The open end of a robot joint needs a cover that a technician can remove. On the joint's axis, z = 0 is level with the side port, and x points along that port.

The housing's rim is a 116 mm tube with a 3 mm wall, cut at 22° through z = 37 mm and highest on the port side. A foam ring 3 mm thick lies on it and wants squeezing by about a third. Three posts with M3 threads, 7 mm deep, end at z = 59.6: two at radius 46 and ±52°, one at radius 42 and 180°. Inside, a solenoid reaches z = 53 at 53 mm from the axis (90°), and its button z = 56.5 at 48.5 mm.

People and parts will knock against it. It must keep out splashes to IP54 at 0 to 50 °C. 12,000 a year.

I mould it in PC-ABS, which takes knocks and gives the rounded shape without further work. The wall is 2 mm, and the dome ends at z = 66, clear of the solenoid's button.

The lower edge follows the 22° rim. It stands 0.6 mm off the housing, and a rebate adds about 1.4 mm, so the 3 mm foam is pressed to 2 mm. A short skirt laps the barrel with 0.25 mm of play all round. It centres the cap and passes sideways knocks to the housing, though not all of them: the screws have only 0.2 mm of play all round in their 3.4 mm holes, so they take a share. A bead 119 mm across stiffens this edge.

Each screw sits in a well, on 1.8 mm of plastic that rests on its post. An M3 × 8 screw then enters the thread by 6.2 mm of the 7. It must be a sealing pan head screw, with an O-ring in a groove under its head, for the hole would otherwise let splashes in. The well's wall is 1.8 mm, a little thinner than the shell. Wells and bead are drafted along z, the way the mould opens.

The part in FreeCAD (millimetres):

```python
"""Large cap."""

import FreeCAD as App
import Part
from FreeCAD import Vector
from math import cos, radians, sin, tan

DRAFT = 1
CLEAR = {2: 2.4, 2.5: 2.9, 3: 3.4, 4: 4.5, 5: 5.5, 6: 6.6}
RIM_SLOPE = 22
CAP_WALL = 2
BEAD_OUT, BEAD_HIGH, CAP_SKIRT = 1.6, 3, 1.5
CAP_PLAY = 0.25  # the skirt centres the cap on the barrel, and passes knocks on to it
CAP_GAP = 0.6
CAP_REBATE = 1.5
PLATE, PLATE_OVER_PIN, BOARD, BOARD_POST = 2.5, 11, 1.6, 10

barrel, rim, top = 58, 37, 66
crown = [(0, 0, 0, 22), (0.5, 1.7, 0.9, 11), (0.85, 5, 2.4, 3), (1, 12.5, 4.5, 0)]  # share of the cap's height, inset, shift toward the port, slope
cap_screws = [(46, 52), (42, 180), (46, 308)]
pin_top = 19.5
cap_post = 15
plate_z = pin_top + PLATE_OVER_PIN
board_z = plate_z + PLATE + BOARD_POST
cap_boss_z = board_z + BOARD + cap_post
CAP_SEAT = 1.8  # plastic under a cap screw's head


def polar(r, angle, z=0):
    return Vector(r * cos(radians(angle)), r * sin(radians(angle)), z)


def lean(height, angle=DRAFT):
    return height * tan(radians(angle))


def oval(r, z, slope=RIM_SLOPE, x=0):
    """The cut of a sloping plane through an upright cylinder."""
    wire = Part.Wire([Part.Ellipse(Vector(0, 0, 0), r / cos(radians(slope)), r).toShape()])
    wire.Placement = App.Placement(Vector(x, 0, z), App.Rotation(Vector(0, 1, 0), -slope))
    return wire


low = rim + CAP_GAP / cos(radians(RIM_SLOPE))


def dome(wall=0):
    """The cap's dome, or with wall the room in it."""
    sections = [oval(barrel + 0.3 - inset - wall * (1 - share ** 8 / 2), low + share * (top - wall - low), slope, shift)
                for share, inset, shift, slope in crown]
    return Part.makeLoft(sections, True, False, False, 8)


def cap_outside():
    bead = BEAD_HIGH - 0.8
    skirt = Part.makeLoft([oval(barrel + BEAD_OUT, low - CAP_SKIRT),
                           oval(barrel + BEAD_OUT - lean(CAP_SKIRT + bead), low + bead),
                           oval(barrel - 1, low + BEAD_HIGH + 1)], True, True)
    cap = dome().fuse(skirt).removeSplitter()
    wells = [Part.makeCone(3.1, 3.5, 10, polar(r, angle, cap_boss_z + CAP_SEAT)) for r, angle in cap_screws]
    return cap.cut(wells)


def cap_inside():
    rebate = Part.makeLoft([oval(barrel + CAP_PLAY, low - CAP_SKIRT - 0.5),
                            oval(barrel + CAP_PLAY - 0.1, low + CAP_REBATE)], True, True)
    room = dome(CAP_WALL).fuse(rebate).removeSplitter()
    bosses = [Part.makeCone(4.8, 5.2, 10, polar(r, angle, cap_boss_z)) for r, angle in cap_screws]
    holes = [Part.makeCylinder(CLEAR[3] / 2, CAP_SEAT, polar(r, angle, cap_boss_z)) for r, angle in cap_screws]
    return room.cut(bosses).fuse(holes)


cap = cap_outside().cut(cap_inside())

result = cap.removeSplitter()
Part.show(result)
```
